- Covers the side opening of a robot's elbow, behind which a belt motor sits. It comes off for belt work.
- Rim: flat, five-sided, about 181 × 151, on an aluminium housing.
- M4 threads, 9 deep, seen from outside and measured from the top left one (x right, y up): (0, 0), (142, 1), (166, −42), (162, −111), (80, −137), (9, −90).
- Motor and plate stay 10 below the rim, wherever the belt's tension puts them.
- Nothing limits it outward.
- Hot weld spatter lands on it; IP40 is enough.
- Screw heads should not stand out where cables can catch.
- 200 a year.

Spatter rules out ordinary plastics, so the cover is flame-retardant PC-ABS. Moulding gives shell, screw lugs and recesses in one shot. A folded sheet cover would need its five corners welded.

The shell is 25 high with a 3 mm wall and follows the housing's outline, save on the left: there it stands 2.5 past the rim, and its wall rests on only 0.5. That still closes the opening to IP40. Its sides slope 1 in 10, which frees it from the mould, and its outer edge has a radius of 4.

Each of the six screws stands at the foot of an open flute, 8.6 wide for a 7 mm head. The heads lie inside the outline, yet a straight key reaches them. Under each head is a lug 3.5 thick with a 4.5 hole. Plastic creeps under a tight screw, so these are only nipped up, and a nylon patch on their threads keeps them from shaking loose. There is no gasket, since IP40 does not ask for one.

The model, in CadQuery:

```python
"""Side cover. x points right, as in the brief, and z up, which is the brief's y. The top left thread is at x 128, z 332 here. The rim lies at y -112, and outward is -y."""

import math
import cadquery as cq

DRAFT = math.tan(math.radians(1.2))
CLEARANCE = 4.5
CAP_HEAD = 7  # ISO 4762


def polar(radius, angle, centre=(0, 0)):
    return centre[0] + radius * math.cos(math.radians(angle)), centre[1] + radius * math.sin(math.radians(angle))


def outline(at, circles, inset=0):
    """An outline runs anticlockwise round circles (x, z, r), joined by tangents."""
    ways = [math.degrees(math.atan2(b[1] - a[1], b[0] - a[0]) - math.acos((a[2] - b[2]) / math.dist(a[:2], b[:2])))
            for a, b in zip(circles, circles[1:] + circles[:1])]
    bends = []
    for (x, z, r), first, last in zip(circles, ways[-1:] + ways, ways):
        sweep = (last - first) % 360
        bends.append([polar(r - inset, first + part * sweep, (x, z)) for part in (0, 0.5, 1)])
    sketch = cq.Workplane("XZ", origin=(0, at, 0)).moveTo(*bends[-1][2])
    for start, middle, end in bends:
        sketch = sketch.lineTo(*start).threePointArc(middle, end)
    return sketch.close().val()


def slab(circles, low, high, inset=0, draft=DRAFT):
    """An outline drawn from low to high, with draft away from its high end."""
    wires = [outline(at, circles, inset + draft * (high - at)) for at in (low, high)]
    return cq.Workplane(obj=cq.Solid.makeLoft(wires, True))


HEAD_FRONT = 303
HEAD_NEAR = -112
HEAD_TOP = 342
HEAD = [(131, 254, 16), (208, 210, 24), (HEAD_FRONT - 26, 232, 26), (HEAD_FRONT - 18, HEAD_TOP - 18, 18), (131, HEAD_TOP - 16, 16)]
SIDE_HOLES = [(128, 332), (270, 333), (294, 290), (290, 221), (208, 195), (137, 242)]
OUTWARD = [117, 90, 0, -40, -90, -125]  # the angle at which the flute of each screw opens
COVER_WALL, COVER_LUG = 3, 3.5
SIDE_HEIGHT = 25


def cut_flutes(body, grow, lift):
    """Cuts a flute down the side to each screw."""
    for spot, angle in zip(SIDE_HOLES, OUTWARD):
        circles = [(*at, CAP_HEAD / 2 + 0.8 + grow) for at in (spot, polar(20, angle, spot))]
        body = body.cut(slab(circles, HEAD_NEAR - 130, HEAD_NEAR - lift, draft=-0.6 * DRAFT))
    return body


shell, hollow = (
    slab(HEAD, HEAD_NEAR - SIDE_HEIGHT + wall, HEAD_NEAR, 2.5 + wall, 0.1).faces("<Y").edges().fillet(4 - wall)
    for wall in (0, COVER_WALL)
)

room = cut_flutes(hollow, 2.4, -5)
cover = cut_flutes(shell.cut(room), 0, COVER_LUG)

screw_holes = (
    cq.Workplane("XZ", origin=(0, HEAD_NEAR, 0))
    .pushPoints(SIDE_HOLES)
    .circle(CLEARANCE / 2)
    .extrude(COVER_LUG)
)

result = cover.cut(screw_holes)
```
